Three AAA cells (10.5 x 44.5 at most) need a holder inside a toy's belly. Datum in mm: x back from the cells' middle, y up from the floor, z across.

The cells lie along x at z 0 and ±10.7, axes at y 40.5, on a door whose inside is at y 35.2. The outer two have their plus ends to the rear, the middle one to the front. Contacts of 0.3 strip lie on top, with Ø1.9 holes at x ±18.55 on each cell's line. Their 4 wide leaves hang down at the ends, backs at x ±21.75 when free. A cell 44.3 long pushes them out by 0.7, the longest by 0.8; they must be caught by 1.15.

The door hooks in at the front with a tongue 6 wide, up to y 36.6. Its M2 screw stands at x 28.9 with a Ø4 clip at y 37, and needs a nut, 4 across flats and 1.6 thick. Body ribs leave x ±25.8, z ±17.65 and y 47.1 over the middle; behind, z ±14 is free up to y 40.6, where a rib closes over the nut. Over the rear contacts the gearbox begins at y 48. It gets dropped. 200,000 a year.

The ribs of the body leave little beyond the cells, so the box has 1.2 mm walls round a bay of 48.7 x 32.6 mm. It is injection moulded in ABS, open downward, with rounded upper edges. Two ridges under the roof keep the cells on their lines.

Slots 6.4 mm wide let the leaves down through the roof. Behind each leaf a rib stands 1.45 mm in from the end wall. That leaves the leaf 1.15 mm of travel: 0.7 for a 44.3 mm cell and 0.45 more before the rib catches it in a fall, or 0.8 and 0.35 for the longest cell of 44.5 mm.

Six Ø1.8 studs pass through the contacts' holes and are heat staked to Ø2.8 heads, which needs no extra parts. An ear at the rear takes the nut in a hexagon 4.05 mm across, with a recess below it for the screw's clip. A plain hexagon of 3.96 mm doesn't grip every nut: they run from 3.82 to 4.0 mm, so the smallest lies 0.14 mm loose and can drop out before the body's rib is over it. So a crush rib 0.2 mm high stands on every other flat, which the smallest nut crushes by 0.085 mm and the largest by 0.175 mm. A notch in the front rim clears the door's tongue.

The bay takes a cell either way round, and a single cell put in backwards is charged by the other two and can leak or burst. So each cell has a plus and a minus, 4 mm long and sunk 0.3 mm into the underside of the roof on that cell's own line, where they show when the bay is empty. They lie at x ±15, inward of the studs, so that the roof keeps its full 1.2 mm where those are staked; over the marks it is 0.9 mm.

The part in CadQuery (millimetres):

```python
"""Cell box. With its six studs staked over the contacts."""

import math
import cadquery as cq

NUT_PLAY, NUT_CRUSH = 0.05, 0.2  # of the nut's hexagon, across its flats, and the height of the crush ribs in it
CELL_PITCH, CELL_Y, CELL_LENGTH = 10.7, 40.5, 44.3
BAY_X, BAY_LENGTH, BAY_HALF, BAY_Y, BAY_WALL = 118, 48.7, 16.3, (35.6, 45.8), 1.2
BAY_COVE = BAY_WALL / 2
EAR_Y, NUT_AF, NUT_H = (36.7, 38.9), 4, 1.6
DOOR_SCREW_X = 146.9
STRIP = 0.3
LEAF_W = 4
LEAF_PRESS = 0.7
LEAF_STOP = 1.15
STUD_D = 1.8
STUD_BACK = 5.8
MARK_BACK, MARK_LENGTH, MARK_W, MARK_DEPTH = 9.35, 4, 0.8, 0.3  # the cells' plus and minus marks, inward of the studs


def lean(depth, draft=0.6):
    return abs(depth) * math.tan(math.radians(draft))


BAY_TOP = BAY_Y[1] + BAY_WALL
STUD_HEAD_D, STUD_HEAD_H = 2.8, 0.5


def bay_form(wall, low):
    """The bay, that much larger all round, its long upper edges rounded."""
    top, half, r = BAY_Y[1] + wall, BAY_HALF + wall, BAY_COVE + wall

    def section(grow):
        return cq.Sketch().rect(BAY_LENGTH + 2 * grow, 2 * (BAY_HALF + grow)).vertices().fillet(0.5 + grow)

    body = (
        cq.Workplane("XY", origin=(0, 0, low))
        .placeSketch(section(wall + lean(top - low)), section(wall).moved(cq.Location(cq.Vector(0, 0, top - low))))
        .loft(ruled=True)
    )
    rounded = (
        cq.Workplane("XY", origin=(0, 0, low))
        .box(60, 2 * (half + 0.03), top - low, centered=(True, True, False))
        .edges("|X and >Z")
        .fillet(r)
    )
    corners = (
        cq.Workplane("XY", origin=(0, 0, top - r))
        .box(60, 2 * (half + 1), r + 1, centered=(True, True, False))
        .cut(rounded)
    )
    return body.cut(corners)


def bay_room():
    return bay_form(0, BAY_Y[0] - 1)


def door_notch():
    return cq.Workplane("XY", origin=(-BAY_LENGTH / 2 - 2, 0, BAY_Y[0])).box(3, 6.6, 1.3, centered=(False, True, False))


def ear_recess():
    """Room for the clip on the door's screw."""
    return cq.Workplane("XY", origin=(DOOR_SCREW_X - BAY_X, 0, EAR_Y[0])).circle(4.8 / 2).extrude(0.7)


def polarity_marks():
    """A plus and a minus for each cell, sunk into the underside of the roof. The outer cells' plus ends are at the rear, the middle one's at the front."""
    x = BAY_LENGTH / 2 - MARK_BACK
    pluses = [(x, -CELL_PITCH), (-x, 0), (x, CELL_PITCH)]
    plane = cq.Workplane("XY", origin=(0, 0, BAY_Y[1] - 0.1))
    bars = plane.rarray(2 * x, CELL_PITCH, 2, 3).rect(MARK_LENGTH, MARK_W).extrude(MARK_DEPTH + 0.1)
    uprights = plane.pushPoints(pluses).rect(MARK_W, MARK_LENGTH).extrude(MARK_DEPTH + 0.1)
    return bars.union(uprights)


def cell_box_as_moulded(stud):
    """About the middle of the bay, Z up from the floor."""
    half, ear = BAY_LENGTH / 2, DOOR_SCREW_X - BAY_X
    box = bay_form(BAY_WALL, BAY_Y[0])

    lug = (
        cq.Workplane("XY", origin=(half + 0.6, 0, EAR_Y[0]))
        .box(ear + 3.1 - half - 0.6, 6.4, EAR_Y[1] + NUT_H - 0.2 - EAR_Y[0], centered=(False, True, False))
        .edges("|Z and >X")
        .fillet(1.5)
    )
    nut = (
        cq.Workplane("XY", origin=(ear, 0, EAR_Y[1]))
        .transformed(rotate=(0, 0, 30))
        .polygon(6, 2 * (NUT_AF + NUT_PLAY) / math.sqrt(3))
        .extrude(BAY_TOP - EAR_Y[1])
    )
    screw = cq.Workplane("XY", origin=(ear, 0, EAR_Y[0])).circle(2.6 / 2).extrude(EAR_Y[1] - EAR_Y[0])
    box = box.union(lug).cut(nut).cut(screw).cut(ear_recess())

    # Crush ribs on every other flat, which grip the smallest nut too
    crush = (
        cq.Workplane("XY", origin=(ear, 0, EAR_Y[1] - 0.1))
        .polarArray((NUT_AF + NUT_PLAY) / 2, 60, 360, 3)
        .circle(NUT_CRUSH)
        .extrude(NUT_H - 0.2)
        .faces(">Z")
        .edges()
        .chamfer(0.15)
    )
    box = box.union(crush).cut(bay_room())

    for y in (-CELL_PITCH / 2, CELL_PITCH / 2):
        divider = (
            cq.Workplane("YZ")
            .polyline([(y - 1.3, BAY_Y[1]), (y - 0.45, BAY_Y[1] - 2.4), (y + 0.45, BAY_Y[1] - 2.4), (y + 1.3, BAY_Y[1])])
            .close()
            .extrude(15, both=True)
        )
        box = box.union(divider)

    slots = (
        cq.Workplane("XY", origin=(0, 0, BAY_Y[1]))
        .rarray(BAY_LENGTH - 3, CELL_PITCH, 2, 3)
        .rect(3, LEAF_W + 2.4)
        .extrude(BAY_WALL)
    )
    box = box.cut(slots).cut(door_notch()).cut(polarity_marks())

    # Ribs behind the leaves, which catch them before they yield when the toy is dropped
    stop = (BAY_LENGTH - CELL_LENGTH) / 2 + LEAF_PRESS - STRIP - LEAF_STOP
    low = CELL_Y - 0.6
    grow = lean(BAY_TOP - low)
    rib = (
        cq.Workplane("XY", origin=(0, 0, low))
        .rect(stop + 0.6, 1.6)
        .workplane(offset=BAY_TOP - low)
        .rect(stop + 0.6 + 2 * grow, 1.6 + 2 * grow)
        .loft(ruled=True)
    )
    for end in (-1, 1):
        for y in (-CELL_PITCH, 0, CELL_PITCH):
            box = box.union(rib.translate((end * (half + (0.6 - stop) / 2), y, 0)))

    return box.union(studs(STUD_D, BAY_TOP, stud))


def studs(d, z, height):
    return (
        cq.Workplane("XY", origin=(0, 0, z))
        .rarray(BAY_LENGTH - 2 * STUD_BACK, CELL_PITCH, 2, 3)
        .circle(d / 2)
        .extrude(height)
    )


result = cell_box_as_moulded(STRIP).union(studs(STUD_HEAD_D, BAY_TOP + STRIP, STUD_HEAD_H))
```
